Over each track of a small crawler, the load frame is widened by a light side rail, and this short arm carries one end of it. From the vehicle's centre line, the arm starts at the flat outer side of a main rail, 255 mm out, and the frame ends at 400 mm, including a 2 mm closing plate. The side rail is a 30 mm square tube centred 385 mm out, butting against the arm's flank with its top in the load face. The moving track passes about 120 mm below that face. One foot of an attachment can put 613 N on the side rail's end, and three times that over bumps. Joints are arc welded, then powder coated for outdoor use; 800 are needed a year.

This is a short cantilever. The foot's load acts 130 mm from the weld at the main rail, so 613 N gives 80 N m, and 240 N m over bumps.

I match the side rail's 30 mm square section, so that both tops lie flush and the butt joint closes all round. With a 2 mm wall and the tube's rounded corners the section modulus is about 1,865 mm³, and the stress is 43 MPa at rest and 128 MPa over bumps. S235 takes that. A 30 mm depth also leaves about 90 mm above the track.

The arm is sawn square to 143 mm, which leaves room for the closing plate. Main rail and plate seal its two ends, so a 5 mm vent goes through the bottom wall, 25 mm from one end. The ends are deburred by 0.3 mm before they go into the jig.

The model, in CadQuery:

```python
"""Wing end. The arm lies along X; the origin is its middle, 326.5 mm from the vehicle's centre line and 15 mm below the load face. Z is up."""

import cadquery as cq

DEBURR = 0.3  # off the sawn ends of the tubes, by hand, before they go into the welding jig
FRAME_W = 800
BAY_W = 430
RAIL = (40, 60, 2.5)
TOP_TUBE = (30, 30, 2)
CAP_T = 2
VENT_D = 5
VENT_AT = 25
RAIL_OUT = BAY_W / 2 + RAIL[0]
WING_END_L = FRAME_W / 2 - RAIL_OUT - CAP_T

length = WING_END_L
width, height, wall = TOP_TUBE

bore = (
    cq.Workplane("XY")
    .box(length, width - 2 * wall, height - 2 * wall)
    .edges("|X")
    .fillet(0.5 * wall)
)
vent = (
    cq.Workplane("XY", origin=(VENT_AT - length / 2, 0, -height / 2))
    .circle(VENT_D / 2)
    .extrude(wall)
)

result = (
    cq.Workplane("XY")
    .box(length, width, height)
    .edges("|X")
    .fillet(1.5 * wall)
    .faces("<X or >X")
    .edges()
    .chamfer(DEBURR)
    .cut(bore)
    .cut(vent)
)
```
